- The part carries one row of magnets in an ironless linear motor and returns their flux. Two face each other across a spine in each of three track sections. We need 1,200 a year.
- Datum: the section's middle (x), the spine's back (y) and the spine's seat (z).
- Spine: steel, 10 mm wide, 16 mm high.
- Magnets: eight of 28 × 14 × 5 mm at 18 mm pitch, y 13 to 41, remanence about 1.35 T, poles alternating. Facing magnets must attract.
- Sections follow each other at 144 mm.
- The moving coil blade is 5 mm thick. Its midplane runs 14 mm above the guide's floor, on which the lower one lies.
- The carriage passes 8 mm above the spine, and the coil bar passes at y 42.
- Gap field: 1.35 T × 10 / 16 = 0.84 T. Pull between rows: 0.84² / (2µ₀) × 3,136 mm² = about 880 N.
- Clean room, 20 °C; no rust or particles.

The plate has to carry flux and hold a 6 mm magnet gap against 880 N, from one edge only.

- **Steel S235** carries flux well and cuts cheaply. It is laser-cut, then ground on both faces because they set the gap and its height. Nickel plating stops rust.
- **6 mm thick.** The blade's height leaves 14 − 16/2 = 6 mm under the spine. Half a magnet's flux gives 0.84 T × 7 / 6 = 1 T, about half of saturation; the track's end poles may double that. The pull bends the free edge by only about 7 µm.
- **143.6 × 41 mm.** This leaves 0.4 mm between sections and 1 mm to the coil bar.
- **Six M3 screws into the spine.** The pull pries about the spine's front edge: 880 N × 17 / 5 / 6 = 500 N each. Three more holes take long screws down to the guide. All heads sink 3.2 mm, since one plate lies on the floor and the other has only 2 mm above it.
- **A drilled spot marks the north end.** With eight poles, plates whose spots lie at opposite ends attract. One part therefore serves above and below.

The model, in build123d:

```python
"""Yoke."""

import itertools
from typing import NamedTuple
from build123d import *

UP = (0, 0, 1)
HANGING = (Align.CENTER, Align.CENTER, Align.MAX)


class Thread(NamedTuple):
    """An ISO thread with its ISO 4762 head and the holes that take it."""
    d: float
    pitch: float
    clearance: float
    counterbore: float
    head: float
    key: float


M3 = Thread(3, 0.5, 3.4, 6, 5.5, 2.5)
SECTION_L = 144
SECTION_GAP = 0.4
TRACK_W = 41
YOKE_T = 6
SPINE_W = 10
GROUP_PITCH, GROUP_SPREAD = 48, 12
SPOT_Y, SPOT_D, SPOT_DEPTH = 13, 3.4, 0.5  # drilled at the end where a yoke starts with a north pole


class Holes(NamedTuple):
    """Like holes in one face; the mouth is widened if they are sunk, tapped or reamed."""
    name: str
    face: tuple
    mouths: list
    d: float
    depth: float
    kind: str = "plain"
    mouth_d: float = 0
    mouth_depth: float = 0
    through: bool = False


def row(count, pitch, middle=0):
    return [middle + (i - (count - 1) / 2) * pitch for i in range(count)]


def grid(*axes):
    return list(itertools.product(*[a if isinstance(a, (list, tuple)) else [a] for a in axes]))


def sunk(name, face, mouths, thread, thickness, sink):
    return Holes(name, face, mouths, thread.clearance, thickness, "sunk", thread.counterbore, sink, True)


def named(*features):
    return {feature.name: feature for feature in features}


GROUP_X = row(3, GROUP_PITCH)
YOKE_SCREW_X = [x for group in GROUP_X for x in row(2, 2 * GROUP_SPREAD, group)]
YOKE_HOLES = named(
    sunk("spine screws", UP, grid(YOKE_SCREW_X, SPINE_W / 2, YOKE_T), M3, YOKE_T, 3.2),
    sunk("track screws", UP, grid(GROUP_X, SPINE_W / 2, YOKE_T), M3, YOKE_T, 3.2),
    Holes("pole spot", UP, [(YOKE_SCREW_X[0], SPOT_Y, YOKE_T)], SPOT_D, SPOT_DEPTH))


def drill(*patterns):
    """Cuts hole patterns in the part that is being built."""
    for holes in patterns:
        with Locations(*[Plane(mouth, z_dir=holes.face) for mouth in holes.mouths]):
            Cylinder(holes.d / 2, holes.depth, align=HANGING, mode=Mode.SUBTRACT)
            if holes.mouth_d:
                Cylinder(holes.mouth_d / 2, holes.mouth_depth, align=HANGING, mode=Mode.SUBTRACT)


with BuildPart() as yoke:
    Box(SECTION_L - SECTION_GAP, TRACK_W, YOKE_T, align=(Align.CENTER, Align.MIN, Align.MIN))
    drill(*YOKE_HOLES.values())

result = yoke.part
```
